This is the front wall of a vehicle's lid, which is welded from 1.5 mm aluminium sheet. Its inner face crosses the nose 211 mm to either side of the centre plane, from the seam to 75 mm above it. From there a cheek on each side runs back to a side wall, 498 mm out and 420 mm behind the nose, while its top edge climbs to 190 mm above the seam along the bonnet. Two catches for toggle latches sit on the nose, each on two M4 screws 31.5 mm above the seam, at 145 and 163 mm from the centre plane; each may be pulled with 1,000 N. The welding jig holds the left cheek by an M4 screw, 394 mm along it and 60 mm up. Three a year, outdoors.

Nose and cheeks could be three plates, but two bends replace two welds on the most visible corners of the lid. The wall is therefore one laser-cut blank, about 1.44 m long, bent by 56 degrees at each side of the nose.

The material is 5052-H32, which bends tightly and welds to the neighbouring panels. At 1.5 mm it matches their thickness, so the edges melt evenly. The inner bend radius is also 1.5 mm.

Four 4.5 mm holes take the catches' screws. Each screw bears 500 N on 4 x 1.5 mm, which is 83 MPa. A fifth hole of the same size, in the left cheek, is for the jig; a screw closes it afterwards. The sloping top edges are cut with the blank, so the bonnet lies on them without trimming.

CAD program (build123d, mm):

```python
"""Lid bow. The origin lies on the centre plane, 720 below the seam and 165 behind the nose's inner face.

+x is the vehicle's left, the nose points to -y, and z is up.
"""

import math
from build123d import *

tan = lambda degrees: math.tan(math.radians(degrees))
X, Y, Z = Vector(1, 0, 0), Vector(0, 1, 0), Vector(0, 0, 1)
CLEAR = {3: 3.4, 4: 4.5, 5: 5.5, 6: 6.6, 8: 9, 10: 11}  # clearance holes, ISO 273
LID_T = 1.5
NOSE_X, NOSE_Y, SEAM_Z, NOSE_Z = 211, -165, 720, 795
SIDE_X, BOW_Y, SHOULDER_Z = 498, 255, 910
LATCH_X = 154
LATCH_Z = 711
CHEEK_SCREW = (394, 780)
SIDE_SCREW = (1160, 744)
BASE_Y = 1232


def frame(origin, z=Z, x=None):
    """A place from its origin, its z axis and, roughly, its x axis."""
    z = Vector(z).normalized()
    x = Vector(x) if x is not None else X if abs(z.X) < 0.9 else Y
    return Location(Plane(Vector(origin), x - z * x.dot(z), z))


def both_sides(points):
    """An outline that is symmetric about x = 0, from its half at +x."""
    return [*points, *[(-p[0], *p[1:]) for p in reversed(points) if p[0]]]


def drill(places, d, depth=12):
    """Holes along z of each place, depth to either side of it."""
    with Locations(*places):
        Cylinder(d / 2, 2 * depth, mode=Mode.SUBTRACT)


def folded(facets, t):
    """A hull panel. Each facet is an inner face that shares one edge with the next; that edge is bent to a radius of t."""
    facets = [[Vector(*p) for p in facet] for facet in facets]
    normals = []
    for facet in facets:
        normal = Face(Wire.make_polygon(facet)).normal_at()
        normals.append(normal * math.copysign(1, normal.dot(facet[0] - Vector(0, BASE_Y / 2, NOSE_Z))))
    bends = []
    for k in range(len(facets) - 1):
        shared = [p for p in facets[k] if any((p - q).length < 1e-6 for q in facets[k + 1])]
        along, angle = (shared[1] - shared[0]).normalized(), normals[k].get_angle(normals[k + 1])
        convex = min((p - shared[0]).dot(normals[k]) for p in facets[k + 1]) < -1
        setback = (t if convex else 2 * t) * tan(angle / 2)
        ends = []
        for corner, inward in zip(shared, (along, -along)):  # both facets stop short of the edge, and equally wide
            cuts = []
            for facet in facets[k:k + 2]:
                i = min(range(len(facet)), key=lambda i: (facet[i] - corner).length)
                step = max((-1, 1), key=lambda s: (facet[(i + s) % len(facet)] - corner).cross(along).length)
                edge = (facet[(i + step) % len(facet)] - corner).normalized()
                cuts.append((facet, i, step, edge, corner + edge * (setback / edge.cross(along).length)))
            narrow = max((cut[4] - corner).dot(inward) for cut in cuts)
            for facet, i, step, edge, cut in cuts:
                short = narrow - (cut - corner).dot(inward)
                facet[i] = cut + inward * short
                ends.append(facet[i])
                if short > 0.3:
                    facet.insert(i + (step > 0), cut + edge * 4)
        root = Face(Wire.make_polygon([ends[0], ends[2], ends[2] + normals[k] * t, ends[0] + normals[k] * t]))
        bends.append((root, Axis(ends[0] + normals[k] * (-t if convex else 2 * t), normals[k].cross(normals[k + 1])), angle))
    with BuildPart() as panel:
        for facet, normal in zip(facets, normals):
            extrude(Face(Wire.make_polygon(facet)), t, normal)
        for root, axis, angle in bends:
            revolve(root, axis, angle)
    return panel.part


LATCHES = [frame((side * LATCH_X, NOSE_Y - LID_T, LATCH_Z), -Y, Z) for side in (1, -1)]
CATCH_AT, CATCH_HOLES = 29.5, [(11, -9), (11, 9)]
CHEEK = Vector(SIDE_X - NOSE_X, BOW_Y - NOSE_Y).normalized()
LID_SCREWS = [frame(Vector(NOSE_X, NOSE_Y, CHEEK_SCREW[1]) + CHEEK * CHEEK_SCREW[0], CHEEK.cross(Z)) * Pos(0, 0, LID_T), frame((SIDE_X + LID_T, *SIDE_SCREW), X)]

cheek = [(NOSE_X, NOSE_Y, SEAM_Z), (SIDE_X, BOW_Y, SEAM_Z), (SIDE_X, BOW_Y, SHOULDER_Z), (NOSE_X, NOSE_Y, NOSE_Z)]
with BuildPart() as bow:
    add(folded([cheek, both_sides([cheek[0], cheek[3]]), [(-x, y, z) for x, y, z in cheek]], LID_T))
    drill([latch * Pos(CATCH_AT + x, y, 0) for latch in LATCHES for x, y in CATCH_HOLES], CLEAR[4])
    drill(LID_SCREWS[:1], CLEAR[4])

result = bow.part
```
